The foot joins a six-axis arm to its robot, and houses the first joint. Heights are from the mounting plate, in mm.

- Plate: five M5 on a 110 circle, the first at 0°; two 5 mm dowels on that circle at 36° and 180°.
- Joint module, put in from above: its 83 mm flange rests at 94.1, with ten M3 on a 76.5 circle (every 30° but 0° and 180°) and a 3 mm dowel at 45°. Its 66 mm body hangs below, with a 44 mm circuit board near 47.
- A 91 mm cover ring on the module ends at 106.
- Two M12 x 1 cable sockets with 6 mm of thread and flat round shoulders, 17 and 15 mm across, at 160° and 200°, height 30.
- The arm's peak moment is 107 N m in any direction.
- Outdoors; 40 a year.

Nearly everything here is round about one axis, so the foot is turned from 6061-T6, from both ends, then drilled, spot-faced, tapped and reamed. A casting would need the same machining after its pattern.

The base is 126 mm across and 9 mm thick. A cone leads up to a 91 mm barrel that continues the cover ring's line with a 0.3 mm gap, and leaves the M5 heads free. The bore is 76 mm, so board and plugs have room. The wall is then 7.5 mm. A cable socket's flat 17 mm shoulder would gape 0.8 mm at its sides on the round barrel, and the cone's top end would stand 0.2 mm in its way. So each socket hole has a spot face 18 mm across and 1 mm deep, where the shoulder seals with flange sealant. That leaves 6.5 mm of wall, more than the sockets' 6 mm of thread.

Strength isn't what sets it: 107,000 N mm / 38,000 mm³ is 3 MPa in the barrel. Each M5 sees about 4 x 107 / (5 x 0.11) = 780 N, well under its preload. Inside, an 8 mm ring seats the module, with a cone below it. Rain that enters the 0.3 mm gap stands at this seat, above the circuit board, so the seat gets flange sealant when the module goes in, and so does the underside of the base when it is mounted. The outside is powder coated.

CAD program (OpenSCAD, mm):

```openscad
// Arm foot. Its seat, its underside and the cable sockets' shoulders get flange sealant.

$fn = 96;
eps = 0.01;

CLEAR = 5.5;  // M5 clearance holes
FOOT_D = 126;
FOOT_T = 9;
FOOT_BORE = 76;
FOOT_PCD = 110;
FOOT_SOCKETS = [160, 200];
FOOT_SOCKET_Z = 30;
FOOT_DOWEL = 5;
FOOT_DOWELS = [36, 180];
SPOT_FACE = [18, 1];  // diameter and depth, for the cable sockets' flat shoulders
J1_Z = 150;
BAND = [91, 44];  // diameter and length of the first joint's cover ring
HEAD_H = 6;
CLAMP_T = 1.9;
SHIELD_T = 4;
FLANGE_T = 7;
RING_T = 8;
DOWEL_D = 3;
DOWEL_ANGLE = 45;

// The sizes of the first joint module, which follow from its reducer and output bearing.
spline = 70;
cup_l = 29;
bearing_w = 10;
mount_step = 30;
module_d = spline + 13;
pcd = spline + 6.5;
can_d = spline - 4;
bearing_z = -HEAD_H - bearing_w;
cup_z = bearing_z - CLAMP_T;
gear_z = cup_z - cup_l;
split_z = gear_z - SHIELD_T / 2;
seat_z = split_z - FLANGE_T;

d = BAND[0];
top = J1_Z - BAND[1] - 0.3;
seat = J1_Z + seat_z;

function toward(point, other, length) =
    point + (other - point) / norm(other - point) * length;

// Revolves a half section about Z. A corner: diameter, z, and its chamfer if it has one.
module turned(corners) {
    n = len(corners);
    points = [for (c = corners) [c[0] / 2, c[1]]];
    outline = [
        for (k = [0 : n - 1])
            let (beside = [points[(k + n - 1) % n], points[(k + 1) % n]])
            each len(corners[k]) > 2
                ? [for (other = beside) toward(points[k], other, corners[k][2])]
                : [points[k]]
    ];
    rotate_extrude($fn = 360)
        polygon(outline);
}

// Places on a bolt circle.
module circle_of(pcd, count, start = 0, z = 0) {
    for (k = [0 : count - 1])
        rotate([0, 0, start + 360 * k / count])
            translate([pcd / 2, 0, z])
                children();
}

// A hole that goes depth deep, along -z.
module hole(d, depth) {
    translate([0, 0, -depth])
        cylinder(d = d, h = depth + eps);
}

// A blind hole that ends in the point of its drill.
module reamed(d, depth) {
    rotate_extrude()
        polygon([[0, -depth - 0.3 * d], [d / 2, -depth], [d / 2, eps], [0, eps]]);
}

module mount_holes(z) {
    for (angle = [30 : mount_step : 359])
        if (angle != 180)
            rotate([0, 0, angle])
                translate([pcd / 2, 0, z])
                    children();
}

// Clocks a module in its seat.
module seat_dowel(z) {
    circle_of(pcd, 1, DOWEL_ANGLE, z)
        children();
}

module foot_dowels(z = 0) {
    for (angle = FOOT_DOWELS)
        rotate([0, 0, angle])
            translate([FOOT_PCD / 2, 0, z])
                children();
}

// Where the cable sockets' shoulders sit, on their spot faces.
module foot_sockets() {
    for (angle = FOOT_SOCKETS)
        rotate([0, 0, angle])
            translate([d / 2 - SPOT_FACE[1], 0, FOOT_SOCKET_Z])
                rotate([0, 90, 0])
                    children();
}

difference() {
    turned([
        [FOOT_BORE, 0, 0.5],
        [FOOT_D, 0, 0.5],
        [FOOT_D, FOOT_T, 2],
        [d + 8, FOOT_T],
        [d + 3, FOOT_T + 4],
        [d, FOOT_T + 14],
        [d, top, 0.4],
        [module_d + 1, top, 0.4],
        [module_d + 1, seat],
        [can_d, seat, 0.5],
        [can_d, seat - RING_T],
        [FOOT_BORE, seat - RING_T - 5]
    ]);

    circle_of(FOOT_PCD, 5, 0, FOOT_T)
        hole(CLEAR, FOOT_T + eps);
    foot_dowels()
        rotate([180, 0, 0])
            reamed(FOOT_DOWEL + 0.03, 5.5);
    mount_holes(seat)
        hole(3, RING_T + 2);
    seat_dowel(seat)
        reamed(DOWEL_D + 0.03, 5.5);
    foot_sockets() {
        translate([0, 0, SPOT_FACE[1] + 1])
            hole(SPOT_FACE[0], SPOT_FACE[1] + 1);  // from 1 outside the barrel, to take the cone's top end too
        hole(12, 9);
    }
}
```
